Design the housing of a laser engraver's head. Datum: its centre, level with its lower rear edge; front is -y.

- Stand: two 4 mm upright horns lie flat inside the rear wall, with M4 threads at x ±66, heights 8 and 72.
- Lid: 161.2 square, underside at 85.5, top flush at 90. Its 6.4 mm bosses hang 7.5 at x ±48, y -73 and 68, screwed from below.
- Keypad: under the lid's centre. Its web is 1 mm thick with its top at 85.5, a cross of 54 x 13.6 and 20 x 44 (x by y); its feet stand on the main board, and its plungers end 0.35 above the board's key switches, which are 5 high.
- Main board: underside at 76.2, 1.6 thick; screws at x -35 and 60, y -21 and 37, also (-14, -12) and (14, 12). Its plugs are fitted from above. A capacitor stands up from it at (53.5, -9) and needs a 9 mm hole.
- Deck: screwed from below at x ±73, y -73 and 71, height 73.3.
- Right wall: rocker cut-out 13.5 x 9 at y -36, height 71; power and USB sockets, 9 and 12 wide and both 11 high, at y -5.5 and 11.7, height 70.7.
- Rear wall: 30 mm fan, height 68, holes 24 apart.

A hand may press the top front edge with 50 N. Yearly need: 30,000.

Everything in the head hangs from this part, and at 30,000 a year one ABS moulding can carry all the bosses. The walls are 2 mm with 0.5° of draft. One side slide forms the openings on the right, another the holes and vents at the rear.

The hand's 50 N acts about 165 mm from the rear wall: 8.2 N m, or about 64 N a screw over rows 64 mm apart. The wall is therefore 3.5 mm thick behind the horns, with the extra 1.5 mm outside so that the horns still lie flat.

A 2 mm plate under the lid carries the board on short bosses. Windows in it give access to the plugs once the lid is off. Cups in the plate take the lid's bosses, so its screws stay out of sight.

The deck's bosses sit at uneven distances front and rear, so it fits only one way. The lower edge slopes from 75 mm of wall height in front to 90 mm behind, which opens the view of the work.

The part in FreeCAD (millimetres):

```python
"""Shell."""

import FreeCAD as App
import Part
from FreeCAD import Vector
import math

WALL = 2
RIB = 1.4
DRAFT = 0.5  # degrees, on the deep moulded faces
PILOT_D = 2.3
CLEAR_D = 3.3
BOSS_D = 6.4
COLLAR_PLAY = 0.4
LEAD_IN = 0.4  # at the mouths of seats and pockets
COLUMN_H = 39
STAND_SCREW_X = 66
STAND_SCREW_H = (8, 72)
M4_CLEAR = 4.5
HEAD_TOP = COLUMN_H + 162
SHELL_W, SHELL_R, SHELL_H, SHELL_FRONT_H, SHELL_EDGE_R = 167, 6.5, 90, 75, 0.5
SLOPE_Y, SLOPE_R = (-24, 34), 20
SHELL_Z = HEAD_TOP - SHELL_H
PORT_H, JACK_Y, JACK_PORT_W, USB_Y, USB_PORT_W = 11.5, -5.5, 9.5, 11.7, 12.5
ROCKER_Y, ROCKER_Z, ROCKER_PORT = -36, 182, (13.5, 9)
RIM_OPENING = 161.8
WALL_PAD_X, WALL_PAD_T, WALL_PAD_H = (43, 53, 74, 79.5), 1.5, 81  # the rear wall thickens behind each horn and into the corner
PLUG_WINDOWS = [((-66, 66), (-66, -24.8)), ((-66, 66), (40.8, 61)), ((-70, -38.5), (-12, 33))]  # in the plate under the lid
KEYPAD_WINDOWS, PLATE_WINDOW_R = [((-10.5, 28), (-30, 7.3)), ((-28, 10.5), (-7.3, 31.5))], 3
CAPACITOR, CAPACITOR_HOLE = (53.5, -9), 9
DECK_BOSSES, DECK_BOSS_H = [(x, y) for x in (-73, 73) for y in (-73, 71)], 10  # uneven, so the deck fits one way
LID_BOSSES, LID_BOSS_H, CUP_D = [(x, y) for x in (-48, 48) for y in (-73, 68)], 7.5, 10.4
CASE_FAN_Z, VENT_W, VENT_PITCH, VENT_L = 179, 2, 4, (10, 18, 24, 26, 24, 18, 10)
FAN_SCREW_CLEAR = 4.3
LID_R = 3.7
LID_H = 4.5
LID_GAP = 0.2
LID_Z = HEAD_TOP - LID_H
FLANGE_Z = LID_Z - LID_GAP - WALL  # its underside
KEY_BOSSES = [(-14, -12), (14, 12)]
BOARD_Z = 187.2
BOARD_T = 1.6
BOARD_HOLE_X = (-35, 60)
BOARD_HOLE_Y = (-21, 37)
BOARD_HOLES = [(x, y) for x in BOARD_HOLE_X for y in BOARD_HOLE_Y] + KEY_BOSSES
JACK = (14.4, 9, 11)
FAN_HOLES = 24
FAN_CORNERS = [(x * FAN_HOLES / 2, y * FAN_HOLES / 2) for x in (-1, 1) for y in (-1, 1)]
LEAN = math.tan(math.radians(DRAFT))


def outline(corners, z, inset=0):
    """A level wire round convex, counter-clockwise corners (x, y, radius), drawn in by the inset."""
    points = [Vector(x, y, z) for x, y, r in corners]
    ends, arcs = [], []
    for k, (x, y, r) in enumerate(corners):
        before = (points[k] - points[k - 1]).normalize()
        after = (points[(k + 1) % len(points)] - points[k]).normalize()
        inward = Vector(-before.y - after.y, before.x + after.x, 0) * (1 / (1 + before.dot(after)))
        if r:
            start = math.degrees(math.atan2(-before.x, before.y))
            turn = math.degrees(before.getAngle(after))
            arc = Part.makeCircle(r - inset, points[k] + inward * r, Vector(0, 0, 1), start, start + turn)
            arcs.append([arc])
            ends.append((arc.valueAt(arc.FirstParameter), arc.valueAt(arc.LastParameter)))
        else:
            corner = points[k] + inward * inset
            arcs.append([])
            ends.append((corner, corner))
    edges = []
    for k in range(len(corners)):
        edges.append(Part.LineSegment(ends[k - 1][1], ends[k][0]).toShape())
        edges += arcs[k]
    return Part.Wire(edges)


def rise(corners, z, height, draft=DRAFT):
    """A level outline drawn up, or down if height is negative; it narrows by the draft as it goes."""
    inset = abs(height) * math.tan(math.radians(draft))
    return Part.makeLoft([outline(corners, z), outline(corners, z + height, inset)], True, True)


def rounds(points, z, d, height, draft=DRAFT):
    """Round bosses or holes that are d across at level z."""
    way = Vector(0, 0, 1 if height > 0 else -1)
    if draft:
        end_r = d / 2 - abs(height) * math.tan(math.radians(draft))
        return [Part.makeCone(d / 2, end_r, abs(height), Vector(x, y, z), way) for x, y in points]
    return [Part.makeCylinder(d / 2, abs(height), Vector(x, y, z), way) for x, y in points]


def pilots(points, z, depth, d=PILOT_D):
    """Cored holes for tapping screws, d across at half their depth."""
    return rounds(points, z, d + abs(depth) * LEAN, depth)


def lead_in(points, z, d, way):
    """Chamfers for the mouths, at level z, of bores that go up (1) or down (-1) from there."""
    return rounds(points, z, d + 2 * LEAD_IN, way * 2 * LEAD_IN, 45)


def block(xs, ys, z, height, draft=DRAFT, r=0):
    """A rib, pad or pocket that spans xs and ys at level z."""
    corners = [(xs[0], ys[0], r), (xs[1], ys[0], r), (xs[1], ys[1], r), (xs[0], ys[1], r)]
    return rise(corners, z, height, draft)


def span(middle, width):
    return middle - width / 2, middle + width / 2


def under_shell(reach=SHELL_W, below=1):
    """What lies under the shell's sloping lower edge."""
    step = SHELL_H - SHELL_FRONT_H
    side = [(-reach, step), (SLOPE_Y[0], step), (SLOPE_Y[1], 0), (reach, 0), (reach, -below), (-reach, -below), (-reach, step)]
    wire = Part.makePolygon([Vector(-SHELL_W, y, z) for y, z in side])
    solid = Part.Face(wire).extrude(Vector(2 * SHELL_W, 0, 0))
    bends = [e for e in solid.Edges
             if abs(e.CenterOfMass.x) < 0.01 and min(abs(e.CenterOfMass.y - y) for y in SLOPE_Y) < 0.01]
    return solid.makeFillet(SLOPE_R, bends)


def right_ports():
    """Openings for the rocker, the power socket and the USB socket."""
    socket_z = BOARD_Z - JACK[2] / 2 - SHELL_Z
    x = SHELL_W / 2 - WALL - 1.5
    ports = []
    for y, z, w, h in ((ROCKER_Y, ROCKER_Z - SHELL_Z, *ROCKER_PORT),
                       (JACK_Y, socket_z, JACK_PORT_W, PORT_H),
                       (USB_Y, socket_z, USB_PORT_W, PORT_H)):
        ports.append(Part.makeBox(2 * WALL, w, h, Vector(x, y - w / 2, z - h / 2)))
    return ports


def rear_ports():
    """Holes for the stand's and the fan's screws, and the fan's vents"""
    y, depth, back = SHELL_W / 2 - WALL - 1.5, 2 * WALL + WALL_PAD_T, Vector(0, 1, 0)
    fan_z = CASE_FAN_Z - SHELL_Z
    ports = [Part.makeCylinder(M4_CLEAR / 2, depth, Vector(x, y, h), back)
             for x in (-STAND_SCREW_X, STAND_SCREW_X) for h in STAND_SCREW_H]
    ports += [Part.makeCylinder(FAN_SCREW_CLEAR / 2, depth, Vector(x, y, fan_z + z), back) for x, z in FAN_CORNERS]
    r = VENT_W / 2
    for k, length in enumerate(VENT_L):
        x = (k - len(VENT_L) // 2) * VENT_PITCH
        low, high = fan_z - length / 2 + r, fan_z + length / 2 - r
        a, b = Vector(x - r, y, low), Vector(x - r, y, high)
        c, d = Vector(x + r, y, high), Vector(x + r, y, low)
        slot = Part.Wire([
            Part.LineSegment(a, b).toShape(),
            Part.Arc(b, Vector(x, y, high + r), c).toShape(),
            Part.LineSegment(c, d).toShape(),
            Part.Arc(d, Vector(x, y, low - r), a).toShape(),
        ])
        ports.append(Part.Face(slot).extrude(back * depth))
    return ports


flange, inner, rear = FLANGE_Z - SHELL_Z, span(0, SHELL_W - 2 * WALL), SHELL_W / 2
cup_floor, board = LID_Z - LID_BOSS_H - SHELL_Z, BOARD_Z + BOARD_T - SHELL_Z

shell = block(span(0, SHELL_W), span(0, SHELL_W), 0, SHELL_H, r=SHELL_R)
shell = shell.makeFillet(SHELL_EDGE_R, [e for e in shell.Edges if e.CenterOfMass.z > SHELL_H - 0.01])
pad = rise([
    (WALL_PAD_X[0], rear - SHELL_R, 0),
    (WALL_PAD_X[3], rear - SHELL_R, 0),
    (WALL_PAD_X[3], rear - 0.7, 0),
    (WALL_PAD_X[2], rear + WALL_PAD_T, SHELL_R),
    (WALL_PAD_X[1], rear + WALL_PAD_T, SHELL_R),
    (WALL_PAD_X[0], rear - WALL_PAD_T, 0),
], 0, WALL_PAD_H)
shell = shell.fuse([pad, pad.mirror(Vector(0, 0, 0), Vector(1, 0, 0))]).removeSplitter()
shell = shell.cut(block(inner, inner, 0, flange, r=SHELL_R - WALL))
shell = shell.cut(block(span(0, RIM_OPENING), span(0, RIM_OPENING), SHELL_H, flange + WALL - SHELL_H, 1, LID_R + 0.3))
shell = shell.cut(under_shell())
shell = shell.cut(right_ports())
shell = shell.cut(rear_ports())

# The plate under the lid carries the main board, whose plugs are reached through its windows while the lid is off
for xs, ys in PLUG_WINDOWS + KEYPAD_WINDOWS:
    shell = shell.cut(block(xs, ys, flange, WALL, 3, PLATE_WINDOW_R))
shell = shell.cut(rounds([CAPACITOR], flange, CAPACITOR_HOLE, WALL, 3))
ribs = [block((inner[0], BOARD_HOLE_X[0]), span(y, RIB), flange, board + 0.3 - flange) for y in BOARD_HOLE_Y]
shell = shell.fuse(ribs + rounds(BOARD_HOLES, flange, BOSS_D, board - flange)).removeSplitter()
shell = shell.cut(pilots(BOARD_HOLES, board, flange + WALL - board))

# Bosses for the deck, and cups for the lid's bosses
shell = shell.fuse(rounds(DECK_BOSSES, flange, BOSS_D, -DECK_BOSS_H)).removeSplitter()
shell = shell.cut(pilots(DECK_BOSSES, flange - DECK_BOSS_H, DECK_BOSS_H))
shell = shell.fuse(rounds(LID_BOSSES, flange, CUP_D, cup_floor - WALL - flange)).removeSplitter()
shell = shell.cut(rounds(LID_BOSSES, flange + WALL, BOSS_D + COLLAR_PLAY, cup_floor - flange - WALL))
shell = shell.cut(lead_in(LID_BOSSES, flange + WALL, BOSS_D + COLLAR_PLAY, -1))
shell = shell.cut(rounds(LID_BOSSES, cup_floor, CLEAR_D, -WALL, 0))

result = shell.removeSplitter()
Part.show(result)
```
